A gas oven's burner sits in a steel pan that reaches about 260 °C underneath. Mains wiring lies on the cooker's floor below it. We need a screen between the two that also guides the flame's air. Heights are from the underside of the two oven rails, depths from the cooker's front.

- Pan: 510 wide, from depth 50 to 445, its bottom 56.5 below the rails. It draws air through slots in its bottom and holes in its back.
- Air must come from the rear of the cooker.
- Rails take 3.5 mm screws from below, 309 either side of centre, at depths 83 and 423.
- Two leads pass down at depth 122, 18.5 left and 19 right of centre. The right one carries up to 15 kV and is 2.5 mm thick.
- Free room: depth 29 to 500, and down to 90 below the rails, but for a 6 mm gas tube that runs to the middle of the pan's back, 30 below the rails.
- 100,000 a year.

I make the shield a shallow tray of bright galvanised steel, because a bright surface takes up little radiant heat. It carries only itself, so 0.3 mm sheet is enough. It is stamped from coil and bent.

The floor hangs 78 mm below the rails, which leaves about 21 mm under the pan for air. The sides stand 296 mm from centre, some 40 mm clear of the pan. The front wall rises to within 8 mm of the rails' underside, while the back has only a 15 mm lip. Air therefore enters mostly at the back and sweeps the hot pan on its way to the flame, which also cools the tray.

Two side flanges take the four screws through 4.5 mm holes. The leads pass through 22 mm holes, which leave nearly 10 mm of air round the high-voltage one. The walls are not joined at the corners, so every bend is a simple one.

The model, in CadQuery:

```python
"""Heat shield. Bright sheet under and round the burner pan; the flame's air comes in at its back and is warmed on the way.

x runs across from the middle, y back from the cooker's front, z up from the ground: the rails' underside is at z = 382.
"""

import cadquery as cq

T = 0.5
CLEAR_4 = 4.5
FRAME_Y = 23
MOUTH_H = 306
MOUTH_Z = 538
OVEN_D = 445
WALL_H = MOUTH_H + 4 * T
OVEN_LO = MOUTH_Z - WALL_H / 2
BACK_Y = FRAME_Y + OVEN_D
BACK_FLANGE = 12
WALL_L = OVEN_D + BACK_FLANGE - 3
WALL_Y = BACK_Y + BACK_FLANGE - WALL_L / 2
PAN_Y = (50, 445)
SHIELD_T, SHIELD_X, SHIELD_Y, SHIELD_Z, SHIELD_SCREW = 0.3, 296, (32, 470), 304, (309, 170)
HOLDER_COLLAR = 5
BURNER_FLOAT = 2  # room for the hot burner to grow lengthwise
VENTURI_Y = PAN_Y[1] - T - HOLDER_COLLAR - BURNER_FLOAT
VENTURI_LEG = 22
VENTURI_RIM = 3
BURNER_Y = (62, VENTURI_Y - VENTURI_LEG - VENTURI_RIM)
PORT_FIRST = 60
PROBE_Y = BURNER_Y[0] + PORT_FIRST
PROBE_X = -18.5
SPARK_X = 19
OVEN_RAIL_T = 1.5
SIDES = (1, -1)


def holes(d, places, z, reach=4):
    """Cutters for round holes through the sheet at height z."""
    return (
        cq.Workplane("XY", origin=(0, 0, z))
        .pushPoints(places)
        .circle(d / 2)
        .extrude(reach, both=True)
    )


SHIELD_SCREWS = [(s * SHIELD_SCREW[0], WALL_Y + k * SHIELD_SCREW[1]) for s in SIDES for k in SIDES]

t, x, (front, back) = SHIELD_T, SHIELD_X, SHIELD_Y
top, edge = OVEN_LO - T - OVEN_RAIL_T - t / 2, SHIELD_SCREW[0] + 8
r_in, r_out = 2 * t, 3 * t  # inside and outside of the bends
under, over = SHIELD_Z - t / 2, SHIELD_Z + t / 2  # faces of the floor

# floor, sides and screw flanges
channel = (
    cq.Workplane("XZ", origin=(0, front + 2.5, 0))
    .moveTo(0, under)
    .hLineTo(x + t / 2 - r_out)
    .tangentArcPoint((r_out, r_out))
    .vLineTo(top - t / 2 - r_in)
    .tangentArcPoint((r_in, r_in))
    .hLineTo(edge)
    .vLine(t)
    .hLineTo(x - t / 2 + r_out)
    .tangentArcPoint((-r_out, -r_out))
    .vLineTo(over + r_in)
    .tangentArcPoint((-r_in, -r_in))
    .hLineTo(0)
    .mirrorY()
    .extrude(front - back + 5)
)

# floor, front wall and low back lip
tray = (
    cq.Workplane("YZ")
    .moveTo(front - t / 2, top - 8)
    .vLineTo(under + r_out)
    .tangentArcPoint((r_out, -r_out))
    .hLineTo(back + t / 2 - r_out)
    .tangentArcPoint((r_out, r_out))
    .vLineTo(SHIELD_Z + 15)
    .hLine(-t)
    .vLineTo(over + r_in)
    .tangentArcPoint((-r_in, -r_in))
    .hLineTo(front + t / 2 + r_in)
    .tangentArcPoint((-r_in, r_in))
    .vLineTo(top - 8)
    .close()
    .extrude(x - 2.5, both=True)
)

shield = (
    channel.union(tray)
    .cut(holes(CLEAR_4, SHIELD_SCREWS, top))
    .cut(holes(22, [(at, PROBE_Y) for at in (PROBE_X, SPARK_X)], SHIELD_Z))
)

result = shield
```
